Our roadwork mannequin needs a head that reads as a man's face from a passing car. We sell 400 a year.

It stands on a flat steel disc, 80 mm across, whose top is the datum. The disc has three clearance holes for M5 screws that come up from below: one 30 mm left of centre, and two 18 mm right of centre, 24 mm ahead and 24 mm behind. Nobody can reach inside the head to hold a nut.

A standard adult hard hat of about 0.33 kg goes on top. Its 20 mm wide headband sits with its lower edge about 175 mm above the disc, the chin strap runs under the jaw, and the inside of the hat's dome is at 293 mm. Keep the head light, since it sits at the top of a figure that wind can tip. It is out in sun and rain.

Light and hollow, with a face, at 400 a year: that suits rotational moulding, which needs only a simple mould and no core. The material is PVC with a 3 mm wall.

The mould parts into a left and a right half. Nose and lips then lie along the parting line and come free. The ears would catch, so they lie close to the head, with no undercut.

The neck ends in a flat floor about 96 mm wide and 92 mm deep, larger than the disc, with its edge rounded by 6 mm. Three 9.6 mm holes in it take rubber well nuts. These swell behind the wall as the M5 screws are tightened from below, so no hand is needed inside.

The crown ends about 262 mm above the disc, 30 mm below the hat's dome, so the hat hangs on its headband as it does on a person.

CAD program (build123d, mm):

```python
"""Head. Z is the height above the ground: the disc's top is at 1504.5, and the neck's floor at 1506, on the 1.5 mm rims of the well nuts.
X = Y = 0 is the disc's centre; the face looks toward -X, and the head's left is -Y."""

import math
from bisect import bisect
from functools import cache
from itertools import accumulate
from build123d import *

HEAD_WALL, HEAD_MID, NECK_ROUND, FACE_LOW, FACE_TOP = 3, -12, 6, 1585, 1680
HEAD_ROWS = [(1506, -40, 52, 48, 2.0), (1535, -42, 54, 48, 2.0), (1554, -48, 55, 49, 2.0), (1563, -78, 55, 51, 1.8), (1568, -106, 55, 53, 1.8), (1578, -117, 56, 57, 1.9),
             (1590, -116, 57, 61, 2.0), (1605, -118, 58, 66, 2.1), (1625, -116, 60, 71, 2.3), (1650, -114, 63, 74, 2.5), (1672, -117, 66, 76, 2.5),
             (1700, -112, 63, 75, 2.3), (1730, -98, 50, 66, 2.2), (1752, -74, 30, 48, 2.0), (1764, -44, 8, 25, 2.0), (1767, -24, -2, 10, 2.0)]
FEATURES = [(0, 1630, 12, 10, 13), (0, 1644, 9, 14, 9), (12, 1625, 8, 7, 4), (0, 1608, 19, 5.5, 5), (0, 1597, 16, 5.5, 5), (0, 1602.5, 24, 3, -2),
            (31, 1654, 18, 10, -8), (32, 1654, 12, 5.5, 3.5), (30, 1669, 22, 6, 2), (42, 1632, 16, 14, 3)]
EAR_X, EAR_Z, EAR_W, EAR_H, EAR_RISE, EAR_DISH, EAR_RAKE = -25, 1640, 34, 52, 8, 5, 12  # the ears lie close, without undercut
NECK_HOLES = [(0, -30), (24, 18), (-24, 18)]
WELL_D = 9.6


def eased(rows, step):
    """Rows at even steps, on curves that pass through the given ones and never overshoot them."""
    gaps = [math.hypot(b[0] - a[0], max(abs(v - u) for u, v in zip(a[1:], b[1:]))) for a, b in zip(rows, rows[1:])]
    rates = [[(v - u) / h for u, v in zip(a, b)] for a, b, h in zip(rows, rows[1:], gaps)]
    slopes = [rates[0], *([2 * p * q / (p + q) if p * q > 0 else 0 for p, q in zip(a, b)] for a, b in zip(rates, rates[1:])), rates[-1]]
    run, out = [0, *accumulate(gaps)], []
    count = round(run[-1] / step)
    for s in (run[-1] * i / count for i in range(count + 1)):
        k = min(bisect(run, s), len(gaps)) - 1
        t, h = (s - run[k]) / gaps[k], gaps[k]
        out.append([(1 + 2 * t) * (1 - t) ** 2 * a + t * (1 - t) ** 2 * h * p + t * t * (3 - 2 * t) * b + t * t * (t - 1) * h * q
                    for a, b, p, q in zip(rows[k], rows[k + 1], slopes[k], slopes[k + 1])])
    return out


def full(value, n):
    """A sine or cosine, swelled to a superellipse of fullness n."""
    return math.copysign(abs(value) ** (2 / n), value)


def spaced(points, shares):
    """Points at the given shares of the way along a chain of points."""
    run = [0, *accumulate(math.dist(a, b) for a, b in zip(points, points[1:]))]
    spots = [(min(bisect(run, run[-1] * share), len(points) - 1) - 1, run[-1] * share) for share in shares]
    return [Vector(*(u + (v - u) * (s - run[i]) / (run[i + 1] - run[i]) for u, v in zip(points[i], points[i + 1]))) for i, s in spots]


def lifted(net, lift, closed=False):
    """The net, moved outward square to itself."""
    out, size = [], len(net[0])
    for i, row in enumerate(net):
        below, above = net[max(i - 1, 0)], net[min(i + 1, len(net) - 1)]
        beside = [(j - 1, (j + 1) % size) if closed else (max(j - 1, 0), min(j + 1, size - 1)) for j in range(size)]
        out.append([row[j] + (above[j] - below[j]).cross(row[b] - row[a]).normalized() * lift for j, (a, b) in enumerate(beside)])
    return out


def wires(net, closed=False):
    return [Wire([Edge.make_spline(row, periodic=closed, parameters=list(range(len(row) + closed)))]) for row in net]


def relief(p):
    """How far the face or the right ear stands out from the plain head."""
    forward = sum(rise * math.exp(-((p.Y - at) / wide) ** 2 - ((p.Z - level) / tall) ** 2) for y, level, wide, tall, rise in FEATURES for at in {y, -y})
    u, v = (p.X - EAR_X - (p.Z - EAR_Z) * math.tan(math.radians(EAR_RAKE))) / (EAR_W / 2), (p.Z - EAR_Z) / (EAR_H / 2)
    ear = EAR_RISE * (1 + u / 2) * math.exp(-(u * u + v * v) ** 3) - EAR_DISH * math.exp(-12 * ((u + 0.2) ** 2 + v * v) ** 2)
    return Vector(-forward * (p.X < HEAD_MID), ear, 0)


@cache
def head_net(face=True):
    """Rings round the head from the neck up, with or without its features."""
    net, rows = [], eased(HEAD_ROWS, 4)
    for z, front, back, half, n in (row for k, row in enumerate(rows) if k % 2 == 0 or FACE_LOW < row[0] < FACE_TOP):
        turns = [k * math.pi / 240 for k in range(241)]
        fine = [(HEAD_MID - full(math.cos(t), m) * depth, half * full(math.sin(t), m), z)
                for t in turns for depth, m in [(HEAD_MID - front, n) if t < math.pi / 2 else (back - HEAD_MID, 2.2)]]
        right = [p + relief(p) * face for p in spaced(fine, [k / 56 for k in range(57)])]
        net.append(right + [Vector(p.X, -p.Y, p.Z) for p in right[-2:0:-1]])
    return net


def head_body(rings, radius):
    """A loft through rings, rounded at the foot of the neck."""
    body = Solid.make_loft(wires(rings, True))
    with BuildPart() as part:
        add(body)
        fillet(part.faces().sort_by(Axis.Z)[0].edges(), radius)
    return part.part


@cache
def skull():
    return head_body(head_net(), NECK_ROUND)


floor, crown = HEAD_ROWS[0][0] + HEAD_WALL, HEAD_ROWS[-1][0] - HEAD_WALL
rings = lifted(head_net(), -HEAD_WALL, True)
rings[0], rings[-1] = ([Vector(p.X, p.Y, z) for p in ring] for ring, z in ((rings[0], floor), (rings[-1], crown)))
outside, room = skull(), head_body(rings, NECK_ROUND - HEAD_WALL)
with BuildPart() as part:
    add(outside)
    add(room, mode=Mode.SUBTRACT)
    with Locations(*[(x, y, floor) for x, y in NECK_HOLES]):
        Cylinder(WELL_D / 2, 4 * HEAD_WALL, mode=Mode.SUBTRACT)

result = part.part
```
